The last section of a rail cart's deck closes the frame and carries two tool-stowage points. Datum: centre line and the frame's rear edge; distances run forward, and x is positive to the left as one looks forward.

- Frame: 1,380 mm wide. The next deck section begins at 400.5 mm.
- Flush M4 screws: at 25 mm, x 0, ±280 and ±560; at 85 and 345 mm, x ±665; at 389 mm, x −560, −240, 80 and 400.
- Support is missing from 50 to 375 mm.
- Stowage studs, M8: x ±295, at 190 and 360 mm.
- Their base plates, M5: x ±248 and ±412, at 185 and 365 mm.
- A boot may kick it with 550 N.
- Crew slide over the top in gloves and suits. Two a year.

A flat plate is enough here, as the frame holds it on all four sides. I check the kick on a strip as wide as the 325 mm gap: 550 × 325/4 = 45 N m, which gives 52 MPa in a 4 mm plate. 6061-T6 bears that easily.

The screws ask for that thickness too. An M4 countersink is 2.2 mm deep, so 1.8 mm of metal stays under the head while the top is flush.

The outline is laser-cut, 1,380 × 399.5 mm, which leaves a 1 mm seam to the next section. Corners are rounded 3 mm. A laser-cut edge left square can slit a glove or a suit, so the upper edge is then milled to a 2 mm radius all round, and every other edge is broken. Thirteen countersunk holes fix the panel, and twelve plain ones take the studs and base plates. The countersunk ones are drilled in a jig, so that they match the frame.

The part in FreeCAD (millimetres):

```python
"""Rear panel. y = 0 is the frame's middle and y runs to the rear, so a distance forward from the rear edge is 1125 - y; z = 0 is the underside."""

import FreeCAD as App
import Part
from FreeCAD import Vector

HALF_X, HALF_Y = 690, 1125
BEAM_FLANGE = 50
RIB_YS = (-790, -400, 45, 520, 750)
RIB_FLANGE = 50
RIB_DECK_HOLES = [(x, (14, 36)[k % 2]) for k, x in enumerate(range(-560, 561, 160))]
PANEL_T, SEAM_GAP = 4, 1
SEAMS = (-HALF_Y, RIB_YS[1] - RIB_FLANGE // 2, RIB_YS[4] - RIB_FLANGE // 2, HALF_Y)
SIDE_DECK_YS, END_DECK_XS = (-1040, -760, -480, -370, -90, 170, 420, 670, 780, 1040), (-560, -280, 0, 280, 560)
STOWAGE_AT = (295, 850)
STUD_PITCH = 170
STOWAGE_BASE_X = 330
STOWAGE_BASE_SCREWS = [(x, y) for x in (-82, 82) for y in (-90, 90)]
GLOVE_EDGE = 2  # radius on what a pressure suit brushes
CLEAR = {4: 4.5, 5: 5.5, 6: 6.6, 8: 9, 10: 11, 12: 14}
DOWN = Vector(0, 0, -1)


def holes(points, d, depth):
    return [Part.makeCylinder(d / 2, depth, p, DOWN) for p in points]


def countersunk(points, m, depth):
    """For ISO 10642 heads."""
    head, d = 2.24 * m, CLEAR[m]
    return [Part.makeCone(head / 2, d / 2, (head - d) / 2, p, DOWN).fuse(Part.makeCylinder(d / 2, depth, p, DOWN))
            for p in points]


DECK_SCREWS = ([(s * (HALF_X - BEAM_FLANGE / 2), y) for s in (-1, 1) for y in SIDE_DECK_YS]
               + [(x, e * (HALF_Y - BEAM_FLANGE / 2)) for e in (-1, 1) for x in END_DECK_XS]
               + [(x, y - back) for y in RIB_YS for x, back in RIB_DECK_HOLES])
DECK_STUDS = [(s * STOWAGE_AT[0], STOWAGE_AT[1] + k * STUD_PITCH / 2) for s in (-1, 1) for k in (-1, 1)]
DECK_BASE_SCREWS = [(s * STOWAGE_BASE_X + x, STOWAGE_AT[1] + y) for s in (-1, 1) for x, y in STOWAGE_BASE_SCREWS]

y0, y1 = SEAMS[2] + SEAM_GAP / 2, SEAMS[3]


def own(spots):
    return [Vector(x, y, PANEL_T) for x, y in spots if y0 < y < y1]


panel = Part.makeBox(2 * HALF_X, y1 - y0, PANEL_T, Vector(-HALF_X, y0, 0))
panel = panel.makeFillet(3, [e for e in panel.Edges if abs(e.CenterOfMass.z - PANEL_T / 2) < 0.01])
# the upper edge; all others are broken
panel = panel.makeFillet(GLOVE_EDGE, [e for e in panel.Edges if e.CenterOfMass.z > PANEL_T - 0.01])
panel = panel.cut(countersunk(own(DECK_SCREWS), 4, PANEL_T))
for m, spots in ((5, DECK_BASE_SCREWS), (8, DECK_STUDS)):
    panel = panel.cut(holes(own(spots), CLEAR[m], PANEL_T))

result = panel
Part.show(result)
```
